When a robot's wrist is bolted to its forearm, the drive shaft for the tool axis has to join up unseen, inside a rotating tube of 24.3 mm bore. The two shaft ends face each other 2 mm apart. Both have a spline 12 mm long, with 12 involute teeth of module 1, 20 degrees pressure angle and +0.3 mm profile shift, 14.6 mm across the tips and cut 0.03 mm thin, followed by a 10 mm neck of 10 mm diameter and a 15 mm shoulder. From shoulder to shoulder it is 46 mm. The piece that joins them passes 9.5 N·m at peak at 3,850 rpm, must allow for small errors in length and alignment, and must not wander off either shaft. Play matters, though the 61:1 reducer that follows divides it by 61. One goes into each robot, 400 a year.

The simplest joint is one sleeve with the same internal spline from end to end, free to slide. At 45 mm long it has 1 mm of float between the shoulders, so they keep it over both splines and it needs no screw or circlip. Chamfers at both mouths help it find the teeth.

The outside is 20 mm, about 2 mm clear of the tube all round. The wall over the spline's grooves is then about 2.5 mm, with some 9 MPa of torsion at peak. The tooth flanks carry about 5 MPa.

The grooves are 0.03 mm wide of nominal, which makes 0.06 mm of play at each shaft: enough to slide and to take slight misalignment. Behind the 61:1 reducer both together come to about 1.1 arcmin. The sleeve is turned from 42CrMo4, and a broach cuts all the grooves in one pull, so they line up at both ends.

The model, in CadQuery:

```python
"""Shaft coupling. z counts from the wrist's centre toward the forearm; the shafts' shoulders lie at 130 and 176."""

import math
import cadquery as cq

LEAD_IN = 0.5
START, END = 130.5, 175.5
OUTSIDE = 20
SPLINE_BORE = 10.6
MODULE, TEETH, SHIFT, BACKLASH = 1, 12, 0.3, 0.03


def polar(radius, angle):
    return radius * math.cos(math.radians(angle)), radius * math.sin(math.radians(angle))


def half_tooth(radius, module, teeth, shift, backlash):
    """Half the angle, in degrees, that a 20 degree involute tooth takes up at a radius."""
    pressure, pitch_radius = math.radians(20), module * teeth / 2
    roll = math.acos(min(1, pitch_radius * math.cos(pressure) / radius))
    thickness = module * (math.pi / 2 + 2 * shift * math.tan(pressure)) - backlash
    return math.degrees(thickness / 2 / pitch_radius + math.tan(pressure) - pressure - math.tan(roll) + roll)


def flank(low, high, backlash, count=5):
    """(radius, half angle) up a flank, from low to high modules about the pitch circle."""
    radii = [MODULE * (TEETH / 2 + SHIFT + low + (high - low) * k / (count - 1)) for k in range(count)]
    return [(r, half_tooth(r, MODULE, TEETH, SHIFT, backlash)) for r in radii]


def broached_spline():
    side = flank(-1.1, 1.15, -BACKLASH, 9)
    groove = [(r, -half) for r, half in side] + side[::-1]
    corners = [polar(r, 360 * k / TEETH + half) for k in range(TEETH) for r, half in groove]
    return cq.Workplane("XY", origin=(0, 0, START)).polyline(corners).close().extrude(END - START)


coupling = (
    cq.Workplane("XY", origin=(0, 0, START))
    .circle(OUTSIDE / 2)
    .circle(SPLINE_BORE / 2)
    .extrude(END - START)
    .faces("<Z or >Z")
    .edges()
    .chamfer(LEAD_IN)
    .cut(broached_spline())
)

result = coupling
```
